- Holds the fixed shaft of a wheel hub motor on a suspension arm and carries the foot of the suspension spring.
- Shaft: 16 mm diameter with two level flats 13 mm apart, flatted over 42 mm of its length. The lower flat lies on the arm.
- Arm: a level channel of 4 mm steel, 48 mm wide along the shaft and 20 mm high, open from below. Between its bends the top is flat over 32 mm, inside and out.
- Spring seat: a 33 mm flange with an 8 mm pilot, 3.5 mm long, centred over the shaft and 27.5 mm above the arm's upper face.
- Loads: 12 N m peak motor torque, in both directions, which must not work the shaft loose; up to 150 N from the spring.
- Dry, indoors. 6,000 a year.

Torque that reverses at every start will hammer any play at the flats, so the shaft has to be squeezed. A block with a groove 16.3 mm wide sits over it. The groove is 12.5 mm deep against 13 mm of shaft, so the block stops 0.5 mm short of the arm and the screws' whole force goes into the flats.

Four M5 screws come up through the arm, 13.5 mm either side of the axis. At 3 kN each they press with 12 kN. The flats are 9.3 mm wide, so tipping the shaft takes 12 kN x 4.7 mm = 56 N m, over four times the peak.

Above the groove 14.5 mm of metal remains. Bending there is 6,000 N x 11.2 mm / 974 mm³ = 69 MPa, low for 6061-T6. An 8.2 mm hole takes the spring seat's pilot.

The section is constant along the shaft, so I extrude it, saw it 36 mm long, drill and tap.

CAD program (build123d, mm):

```python
"""Axle clamp. x runs along the shaft; z = 0 is the floor under the tyre, and the arm's upper face lies at z = 78.5."""

import math
from build123d import *

TYRE_D = 170
AXLE_Z = TYRE_D / 2
SHAFT_D = 16
SHAFT_FLATS = 13
ARM_TOP = AXLE_Z - SHAFT_FLATS / 2
CLAMP_W, CLAMP_L, CLAMP_TOP = 36, 42, 106
CLAMP_SCREWS = [(x, y) for x in (-11, 11) for y in (-13.5, 13.5)]  # M5 with a locking patch, tightened to 3 N m: 3 kN each, close beside the shaft
GUIDE_PILOT = 8


def outline(*points):
    """A face through (u, v) corners. (u, v, r) rounds that corner; [u, v] is a point on an arc between its neighbours."""
    path = []
    for k, p in enumerate(points):
        here = Vector(*p[:2])
        if len(p) == 2:
            path.append((here, isinstance(p, list)))
            continue
        a, b = [(Vector(*q[:2]) - here).normalized() for q in (points[k - 1], points[(k + 1) % len(points)])]
        half = math.radians(a.get_angle(b)) / 2
        leg, rise = p[2] / math.tan(half), p[2] / math.sin(half) - p[2]
        path += [(here + a * leg, False), (here + (a + b).normalized() * rise, True), (here + b * leg, False)]
    edges = []
    for k, (p, on_arc) in enumerate(path):
        (q, arc), (r, _) = path[(k + 1) % len(path)], path[(k + 2) % len(path)]
        if not on_arc:
            edges.append(Edge.make_three_point_arc(p, q, r) if arc else Edge.make_line(p, q))
    face = Face(Wire(edges))
    return face if face.normal_at().Z > 0 else -face


def both_sides(*half):
    """The corners of an outline's right half, then those of its left."""
    return [*half, *(type(p)((-p[0], *p[1:])) for p in half[::-1] if p[0])]


def peg(at, way, d, length, taper=0.0):
    """A round bar from at along way; its radius grows by taper for each millimetre."""
    plane = Plane(at, z_dir=way)
    return Solid.make_cone(d / 2, d / 2 + taper * length, length, plane) if taper else Solid.make_cylinder(d / 2, length, plane)


def holes(d, places, z=0, depth=1000):
    return [peg((x, y, z), Z, d, depth) for x, y in places]


Z = Vector(0, 0, 1)
CUT = Mode.SUBTRACT


def clamp_section():
    foot, groove = ARM_TOP + 0.5, SHAFT_D / 2 + 0.15  # it stops short of the arm, so the screws squeeze the shaft's flats
    return outline(*both_sides((groove, ARM_TOP + SHAFT_FLATS, 1), (groove, foot, 1), (CLAMP_L / 2, foot, 1), (CLAMP_L / 2, CLAMP_TOP, 1)))


with BuildPart() as clamp:
    with BuildSketch(Plane.YZ):
        add(clamp_section())
    extrude(amount=CLAMP_W / 2, both=True)
    add(holes(5, CLAMP_SCREWS, ARM_TOP, 15) + holes(GUIDE_PILOT + 0.2, [(0, 0)]), mode=CUT)

result = clamp.part
```
